- Stiffens the flat frame of a vacuum gripper that presses paper discs on roll ends. One stands on each side of the middle.
- **Frame:** a 10 mm aluminium plate whose spine is 110 mm wide. Screws come up through it: M8 x 25, three to a rail, 150 mm apart, on a line 44 mm from the middle.
- **Room along the spine:** from a crossbar's front face to the spine's end, 355 mm. Each rail's first screw is 21 mm from that face.
- **Room across:** a vacuum unit reaches 28 mm from the middle, and the spine's edge is at 55.
- **Load:** 100 N at the far end, square to the plate; the tip should move well under 1 mm.
- People handle discs nearby, so no sharp edges. The deburring drum is too short for it.
- Keep it light.
- Needed: 600 a year.

Left alone, the spine would give about 2.4 mm under 100 N at its end, 355 mm out. Height cures that best, so the rail is flat bar stood on edge: 20 mm wide and 50 high. Two of them have 2 x 20 x 50³ / 12 = 417,000 mm⁴, some 45 times the plate's own, and bring the bending along the rails to about 0.05 mm. The 21 mm of bare plate between crossbar and first screws adds some 0.4 mm.

Centred on the screw line, 20 mm leaves 6 mm to the vacuum unit and stays 1 mm inside the spine's edge. The length is 340 mm, within the 355 there is.

6061 in a stock section needs only sawing and three M8 threads in the lower edge, 17 mm deep. The screws reach 15 mm into them, enough for aluminium. All edges get a 0.4 mm chamfer on the mill, since the drum can't take the piece. With its threads even about the middle, the same rail fits either side.

The part in OpenSCAD (millimetres):

```openscad
// Gripper rail. The origin is the rail's own middle; x runs along the spine, and z up from the frame.

$fn = 96;

EDGE_BREAK = 0.4;
FRAME_H = 10;
RAIL = [340, 20, 50];

// M8 x 25 cap screws that clamp the frame to the rail
BOLT_SIZE = 8;
BOLT_PITCH = 1.25;
BOLT_LENGTH = 25;
BOLTS_X = [-150, 0, 150];

TAP_DEPTH = ceil(BOLT_LENGTH - FRAME_H + 1.6 * BOLT_PITCH);
DRILLED = TAP_DEPTH + 2.5 * BOLT_PITCH;  // depth of the drill's full diameter

eps = 0.01;

// A centred box with all its edges broken.
module chamfered_box(size, c) {
    hull() {
        cube([size.x, size.y - 2 * c, size.z - 2 * c], center = true);
        cube([size.x - 2 * c, size.y, size.z - 2 * c], center = true);
        cube([size.x - 2 * c, size.y - 2 * c, size.z], center = true);
    }
}

// A blind tapped hole, up from z = 0.
module tapped_hole() {
    translate([0, 0, -eps]) {
        cylinder(d = BOLT_SIZE, h = TAP_DEPTH + eps);
        cylinder(d = BOLT_SIZE - BOLT_PITCH, h = DRILLED + eps);
    }
}

difference() {
    chamfered_box(RAIL, EDGE_BREAK);
    for (x = BOLTS_X)
        translate([x, 0, -RAIL.z / 2])
            tapped_hole();
}
```
